Folded drone arms are tied down with a strap on the trailer. Each arm needs a strap point close to its hinge, and the same part should cover the bare joint there.

Datum: the end face of the hinge block, on the arm's axis.
- A metal sleeve 70 mm in diameter stands 36 mm out of the block.
- A 60 mm tube continues from the sleeve.
- The hinge's lock lever lies beside the block. As it opens, its tail swings up to 3.2 mm past the block's end face.
- Two M5 threads enter the sleeve horizontally from opposite sides, 18 mm from the block. Their screws also pin the tube, so they must be able to hold this part and stay reachable.
- The strap's hook is up to 8 mm thick and is fitted from the side, above the sleeve.
- Pull: an arm of about 11 kg at 2 g, some 220 N.
- Sun, spray and cold.

We need 400 a year.

With 400 a year and a hollow shape, injection moulding pays. PA6 with 30% glass has the strength for the strap's pull at a 2 mm wall.

The outside is a ring of 104 mm with an upright fin. Everything is open toward the hinge block and drafted along the arm, so one core forms the inside. An inner ring fits over the 70 mm sleeve with 0.3 mm clearance at its front end, and the front wall has a 60.6 mm hole for the tube.

Two slides, one from each side, make the rest. They form 13 mm wells down to seats for the M5 heads, so the existing screws hold the collar. They also form the strap's 10 mm eye, 68 mm above the axis. It passes through both walls of the fin: under an 8 mm hook, 220 N over two walls, each 8 × 2 mm, is 6.9 MPa.

The ring begins 4.5 mm from the hinge block, 1.3 mm clear of the lock lever's swing, and ends 2.5 mm past the sleeve.

The part in CadQuery (millimetres):

```python
"""Strap collar. A hollow ring over the knuckle's sleeve, with an eye for a transport strap.

x runs out along the arm's axis and z points up; the end face of the hinge block, the brief's datum, lies at x = 64.
"""

import cadquery as cq

SIDES = (1, -1)
CLEAR = {3: 3.4, 4: 4.5, 5: 5.5, 6: 6.6, 8: 9}  # ISO 273 clearance holes
TUBE_D = 60
SLEEVE_D = 70
KNUCKLE_BLOCK = 64
KNUCKLE_L = 100
KNUCKLE_BOLT = 82
COLLAR_D, COLLAR_SEAT = 104, 37.7


def rod(at, along, d, length):
    return cq.Solid.makeCylinder(d / 2, length, cq.Vector(*at), cq.Vector(*along))


def turned(profile):
    """The solid that a profile of (radius, x) makes about the arm's axis."""
    return (
        cq.Workplane("XZ")
        .polyline(profile)
        .close()
        .revolve(360, (0, 0, 0), (0, 1, 0))
        .rotate((0, 0, 0), (0, 1, 0), 90)
    )


COLLAR_BACK, COLLAR_WALL, COLLAR_EYE = KNUCKLE_BLOCK + 4.5, 2, (80, 68)


def collar_body(inset):
    """The ring and its fin, drafted toward the arm's tip."""
    r, back, front = COLLAR_D / 2 - inset, COLLAR_BACK - inset, KNUCKLE_L + 2.5 - inset
    ring = (
        turned([(0, back), (r, back), (r - 0.5, front - 8), (r - 8, front), (0, front)])
        .edges("%CIRCLE and (not <X)")
        .fillet(4)
    )

    top = (104 - inset / 2, 83.5 - inset)
    tip = (128 - inset, 43 - inset / 2)
    plan = (
        cq.Workplane("XY")
        .polyline([(60, 11.5 - inset), (130, 10 - inset), (130, inset - 10), (60, inset - 11.5)])
        .close()
        .extrude(90)
    )
    fin = (
        cq.Workplane("XZ")
        .polyline([(back, 36.2 + inset), (back, 85 - inset), top, tip, (128 - inset, 37.4 + inset)])
        .close()
        .extrude(20, both=True)
        .edges(cq.selectors.NearestToPointSelector((top[0], 0, top[1])))
        .fillet(10 - inset)
        .edges(cq.selectors.NearestToPointSelector((tip[0], 0, tip[1])))
        .fillet(3)
        .intersect(plan)
    )
    return ring, fin


def collar_pins(s):
    """What one of the mould's two slides leaves: the seat of the knuckle's screw, and the strap's eye."""
    return [
        rod((KNUCKLE_BOLT, s * COLLAR_SEAT, 0), (0, s, 0), 13, 60),
        rod((KNUCKLE_BOLT, s * 33, 0), (0, s, 0), CLEAR[5], 8),
        rod((COLLAR_EYE[0], s * 6, COLLAR_EYE[1]), (0, s, 0), 10, 90),
    ]


inner, front = SLEEVE_D / 2 + 0.3, KNUCKLE_L + 0.5
ring, fin = collar_body(0)
room, fin_room = collar_body(COLLAR_WALL)
sleeve = turned([(inner + 0.3, COLLAR_BACK), (inner + 2.7, COLLAR_BACK), (inner + 3, front + 1), (inner, front + 1)])
bore = turned([(0, front - 1), (TUBE_D / 2 + 0.3, front - 1), (TUBE_D / 2 + 0.3, front + 2.5), (0, front + 2.5)])

collar = ring.union(fin).cut(room).cut(fin_room).union(sleeve).cut(bore)
for s in SIDES:
    for pin in collar_pins(s):
        collar = collar.cut(pin)

result = collar
```
